A drone's wing is pushed onto its body along the elevon's hinge. This part, at the elevon's root, must pick up the servo's crank in that same push.

From the hinge axis at the joint face:

- Crank: a 4.94 mm pilot on the axis, ending 5.3 mm out. The head of the crank's screw stands on that end, 4 mm across and up to 6.9 mm out. Its pin sits at radius 15, aft and 17° down. The pin is 8.4 mm across from 2.0 to 4.6 mm out, then a cone of 27° half angle, 7.3 mm long. A key 1.6 mm wide joins pilot and pin, and ends level with the pilot.
- The elevon's foam starts 7 mm out. It may be recessed.
- The hinge is a plastic film 0.1 mm thick on the elevon's top, which falls 5° toward the rear. The film starts 20 mm out and reaches 7 mm behind the axis.
- A 4 mm carbon tube stiffens the elevon. It starts 10 mm out, 10 mm behind the hinge and about 5 mm below the top surface.
- The elevon may hang 15° off when the wing goes on.
- Torque 0.32 N m; free play under 1°.
- 800 a year.

An elevon hanging 15° off puts its socket 15 × 0.26 = 3.9 mm from the pin's axis. The pin's point is only 1 mm across, so it still enters a socket 8.5 mm wide with a flared mouth, and the matching cone lifts the elevon into line.

The socket is a slot, 0.6 mm longer along the crank, so pilot and pin don't fight over the radius. Across the crank the pin's play is 0.1 mm. A 5.05 mm bore takes the pilot, and a 2.8 mm keyway clears the key.

The pilot's play of 0.11 mm counts too, because the hinge film starts 20 mm out and bends under a few newtons. Together that is 0.21 mm, or 0.8° at 15 mm, where 1° is allowed. A 5.2 mm bore and a socket 8.6 mm across would leave 0.46 mm, or 1.8°. Sintering alone can't hold the closer sizes, so the bore and the straight part of the socket are printed 0.3 mm narrower, then the bore is reamed and the socket milled to size.

The bore runs on to 7.5 mm out, 0.6 mm past the screw's head. If it ended where the foam starts, 7.0 mm out, only 0.1 mm would be left. Sintering and bonding can vary by more than that, and the flange would then hold the wing off its seat.

At 0.32 N m the pin pushes with 21 N. The wall round the pin's socket is 1.1 mm thick. A 1.2 mm flange on the elevon's top and a block reaching 17 mm out spread the load into the foam, and the block grips the carbon tube.

The sockets and the tube's bore all run along the hinge, so a mould that opens that way could form them without slides. But the block, nearly 5 mm thick behind the pin's socket, would sink as it cooled, and the long sides would need draft. Laser-sintered nylon has neither trouble.

The model, in FreeCAD, shows the bore and the pin's socket at their finished sizes:

```python
"""Right drive plate."""

import math

import FreeCAD as App
import Part
from FreeCAD import Vector

ELEVON_ROOT = 7
FILM = 0.1
HINGE_SLOPE = 5  # the wing's top falls so much at the hinge
TORQUE_D = 4
TORQUE_Y = -10
TORQUE_Z = -5.3
TORQUE_SPAN = (10, 374)
BOND = 0.1  # play of a tube in foam or in carbon; moulded and sintered seats have twice as much or more
SPLINE_TEETH = 21
COUPLER_SPAN = -3.7
COUPLER_PILOT_D = 5
COUPLER_LENGTH = 9
CRANK = 15
CRANK_ANGLE = 360 / SPLINE_TEETH
PIN_D = 8.4
PIN_LAND = 2.6
PIN_POINT = 7.3
PIN_TAPER = 27
CRANK_KEY, KEY_PLAY, PIN_SLOT = 1.6, 1.2, 0.6  # at any other angle the key stops the wing 3 short of the joint face
BARREL_D, DRIVE_PLATE, DRIVE_WALL = 9.6, 1.2, 1.1
DRIVE_BLOCK, DRIVE_BLOCK_SPAN = [(2.2, 0), (21, 0), (21, -7.5), (10, -9.3), (5.8, -9.3)], 17  # behind the hinge, height; how far out from the joint face it ends
DRIVE_PLATE_OUTLINE = [(2.3, 0.6), (3.7, 29), (6.4, 30), (6.6, 38), (30, 36), (30, 20), (12, 0.6)]  # span, behind the hinge
DRIVE_PLATE_BOSS = [(5, 6), (5, 28), (26, 28)]

X, Y, Z = Vector(1, 0, 0), Vector(0, 1, 0), Vector(0, 0, 1)


def level_plate(points, radius, z, thickness):
    """A level plate with rounded corners given as x, aft."""
    corners = [Vector(x, -aft, z) for x, aft in points]
    plate = Part.Face(Part.makePolygon(corners + corners[:1])).extrude(Vector(0, 0, thickness))
    return plate.makeFillet(radius, [e for e in plate.Edges if e.BoundBox.ZLength > thickness / 2])


def spanwise(points, start, end):
    """A prism along the wing, through corners given as chord, z."""
    corners = [Vector(start, -chord, z) for chord, z in points]
    return Part.Face(Part.makePolygon(corners + corners[:1])).extrude(Vector(end - start, 0, 0))


def pin_slot(d, depth, taper=0, deep=0):
    """A slot around the crank's pin, which narrows by the taper on each side."""
    r = d / 2
    tip = r - depth * math.tan(math.radians(taper))
    if taper:
        half = Part.makeCone(r, tip, depth, Vector(0, 0, 0), Z, 180)
    else:
        half = Part.makeCylinder(r, depth, Vector(0, 0, 0), Z, 180)
    x = PIN_SLOT / 2
    outer = half.rotated(Vector(0, 0, 0), Z, -90).translated(Vector(x, 0, 0))
    inner = half.rotated(Vector(0, 0, 0), Z, 90).translated(Vector(-x, 0, 0))
    section = Part.makePolygon([Vector(-x, -r, 0), Vector(-x, r, 0), Vector(-x, tip, depth), Vector(-x, -tip, depth), Vector(-x, -r, 0)])
    middle = Part.Face(section).extrude(Vector(PIN_SLOT, 0, 0))
    return middle.multiFuse([outer, inner]).removeSplitter().translated(Vector(-CRANK, 0, deep))


def crank_bar(width, depth):
    """A bar from the crank's axis to its pin."""
    return Part.makeBox(CRANK, width, depth, Vector(-CRANK, -width / 2, 0))


OUTWARD = App.Rotation(Y, 90) * App.Rotation(Z, 90)  # turns z along the wing and y upward


def make_right_drive_plate():
    """Bonded on the elevon's root; its keyhole slides over the crank's pilot, key and pin.

    The origin is at the joint face, 0.05 under the hinge axis. x points outward, y forward along the elevon's top, which falls 5 degrees toward the rear, and z square to that top.
    """
    start, web = DRIVE_PLATE_OUTLINE[0][0], ELEVON_ROOT - 1.6
    crank = App.Placement(Vector(start, 0, FILM / 2), App.Rotation(X, -HINGE_SLOPE) * OUTWARD * App.Rotation(Z, CRANK_ANGLE)).toMatrix()
    keyway = CRANK_KEY + KEY_PLAY

    depth = ELEVON_ROOT - start
    housing = Part.makeCylinder(BARREL_D / 2, depth).multiFuse([
        crank_bar(keyway + 2 * DRIVE_WALL, depth),
        pin_slot(PIN_D + 0.2 + 2 * DRIVE_WALL, depth),
    ]).removeSplitter()
    plate = level_plate(DRIVE_PLATE_OUTLINE, 0.4, 0, DRIVE_PLATE).multiFuse([
        level_plate(DRIVE_PLATE_BOSS, 2.5, DRIVE_PLATE, 0.8),
        spanwise([(2, 0.5), (28, 0.5), (28, -6), (10, -9), (4, -9)], web, ELEVON_ROOT),
        spanwise(DRIVE_BLOCK, ELEVON_ROOT, DRIVE_BLOCK_SPAN),
        housing.transformed(crank),
    ]).removeSplitter()

    plate = plate.cut(Part.makeCylinder(TORQUE_D / 2 + BOND, DRIVE_BLOCK_SPAN + 1 - TORQUE_SPAN[0], Vector(TORQUE_SPAN[0], TORQUE_Y, TORQUE_Z), X))

    lead_in = (COUPLER_PILOT_D + 1) / 2
    for cutter in (
        # the pilot's bore, reamed, which also clears the screw's head; and its lead-in
        Part.makeCylinder((COUPLER_PILOT_D + 0.05) / 2, ELEVON_ROOT + 0.5 - start),
        Part.makeCone(lead_in, lead_in - 0.6 * math.tan(math.radians(40)), 0.6),
        # the pin's seat, milled; its cone, left as sintered; and its lead-in
        pin_slot(PIN_D + 0.1, PIN_LAND),
        pin_slot(PIN_D + 0.2, PIN_POINT, PIN_TAPER, PIN_LAND),
        pin_slot(PIN_D + 0.8, 0.7, PIN_TAPER),
        crank_bar(keyway, COUPLER_SPAN + COUPLER_LENGTH + 0.4 - start),
    ):
        plate = plate.cut(cutter.transformed(crank))
    return plate.removeSplitter()


result = make_right_drive_plate()
Part.show(result)
```
